Fitters check the tension of a toothed belt through a round window, 28 mm across, in the wall of a robot's elbow. This piece closes the window in service. The cast aluminium wall is 7 mm thick and has an M4 thread 24 mm above and another 24 mm below the window's middle; its front edge is 24 mm from that middle. Fingers and coarse dust must stay out (IP40), operators wipe the outside down, and the piece carries no load. It comes off a few times in the robot's life. 300 are needed a year.

A flat plate does this job. It is laser-cut from 3 mm DC01 sheet, then drilled and countersunk in a jig, and painted.

The outline is a slot shape, 66 x 36 mm. Its width covers the 28 mm window by 4 mm on each side, enough for IP40 without a gasket, and stays 6 mm inside the wall's front edge. The rounded ends follow the screws, with 9 mm from each screw's centre to the rim, and leave no corner to catch a cloth.

The two M4 screws are countersunk, so the outside wipes clean. Their heads need 2.25 mm of depth, which the 3 mm sheet holds with some to spare.

CAD program (build123d, mm):

```python
"""Belt cover. The origin is the window's middle on the wall's outer face; x runs down the wall, z out of it."""

import math
from typing import NamedTuple
from build123d import *

PITCH = {3: 0.5, 4: 0.7, 5: 0.8, 6: 1, 8: 1.25, 10: 1.5, 12: 1.75}
CLEARANCE = {3: 3.4, 4: 4.5, 5: 5.5, 6: 6.6, 8: 9, 10: 11, 12: 13.5}
COUNTERBORE = {3: 6.5, 4: 8, 5: 10, 6: 11, 8: 15, 10: 18, 12: 20}
SHEET = 3
Z = Vector(0, 0, 1)


class Bolts(NamedTuple):
    """A set of screws: their places on the joint face, the way to their heads, thread, clamped thickness, length, what lies under the heads, and the pitch if it is fine."""
    at: list
    way: Vector
    d: int
    grip: float
    length: float
    kind: str = "ISO4762"
    washer: float = 0
    fine: float = 0

    def on(self, place):
        return self._replace(at=[moved(place, p) for p in self.at], way=turned_by(place, self.way))

    @property
    def pitch(self):
        return self.fine or PITCH[self.d]

    @property
    def thread_depth(self):
        return math.ceil(self.length - self.grip - self.washer + 2 * self.pitch)

    @property
    def drill_depth(self):
        return self.thread_depth + math.ceil(2.5 * self.pitch)

    @property
    def seats(self):
        return [standing(Vector(p) + self.way * (self.grip + self.washer), self.way) for p in self.at]


def moved(place, point):
    return (place * Pos(Vector(point))).position


def turned_by(place, way):
    return moved(place, way) - place.position


def standing(point, way):
    return Plane(origin=point, z_dir=way).location


OVAL_PITCH = 29
OVAL_BOLTS = Bolts([(i * OVAL_PITCH / 2, 0, 0) for i in (-1, 1)], Z, 4, SHEET, 10, "ISO10642")
BELT_COVER = (66, 36)
BELT_COVER_BOLTS = OVAL_BOLTS._replace(at=[(i * 24, 0, 0) for i in (-1, 1)])


def outline(points):
    """A polygon; a third number rounds that corner."""
    with BuildSketch() as sketch:
        flat = [p[:2] for p in points]
        clockwise = sum((b[0] - a[0]) * (b[1] + a[1]) for a, b in zip(flat, flat[1:] + flat[:1])) > 0
        Polygon(*(flat[::-1] if clockwise else flat), align=None)
        for x, y, radius in (p for p in points if len(p) > 2):
            fillet(sketch.vertices().sort_by_distance((x, y, 0))[0], radius)
    return sketch.sketch


def slot(size, at=(0, 0), angle=0):
    with BuildSketch() as sketch, Locations(at):
        SlotOverall(*size, rotation=angle)
    return sketch.sketch


def spin(profile, place=Location(), mode=Mode.ADD):
    """Revolves an (r, z) profile about the z axis of a frame."""
    revolve((place * Plane.XZ.location * outline(profile)).faces(), Axis.Z.located(place), mode=mode)


def draw(sketch, start, end, place=Location(), draft=0, mode=Mode.ADD):
    """Extrudes a sketch along the z axis of a frame; with draft it narrows toward its end."""
    faces = [face if end > start else -face for face in (place * Pos(0, 0, start) * sketch).faces()]
    extrude(Sketch(faces), abs(end - start), taper=draft, mode=mode)


def hole_tool(profile):
    with BuildPart(mode=Mode.PRIVATE) as tool:
        spin(profile)
    return tool.part


def holes(places, profile):
    tool = hole_tool(profile)
    with Locations(*places):
        add(tool, mode=Mode.SUBTRACT)


def cleared(bolts, sunk=0):
    """The clearance holes for a set of screws, with countersinks, or counterbores of that depth."""
    r, top = CLEARANCE[bolts.d] / 2, bolts.grip
    if bolts.kind == "ISO10642":
        head = [(r, top - (1.125 * bolts.d - r)), (1.125 * bolts.d, top), (0, top)]
    elif sunk:
        head = [(r, top), (COUNTERBORE[bolts.d] / 2, top), (COUNTERBORE[bolts.d] / 2, top + sunk), (0, top + sunk)]
    else:
        head = [(r, top), (0, top)]
    holes([standing(p, bolts.way) for p in bolts.at], [(0, 0), (r, 0), *head])


with BuildPart() as cover:
    draw(slot(BELT_COVER), 0, SHEET)
    cleared(BELT_COVER_BOLTS)

result = cover.part
```
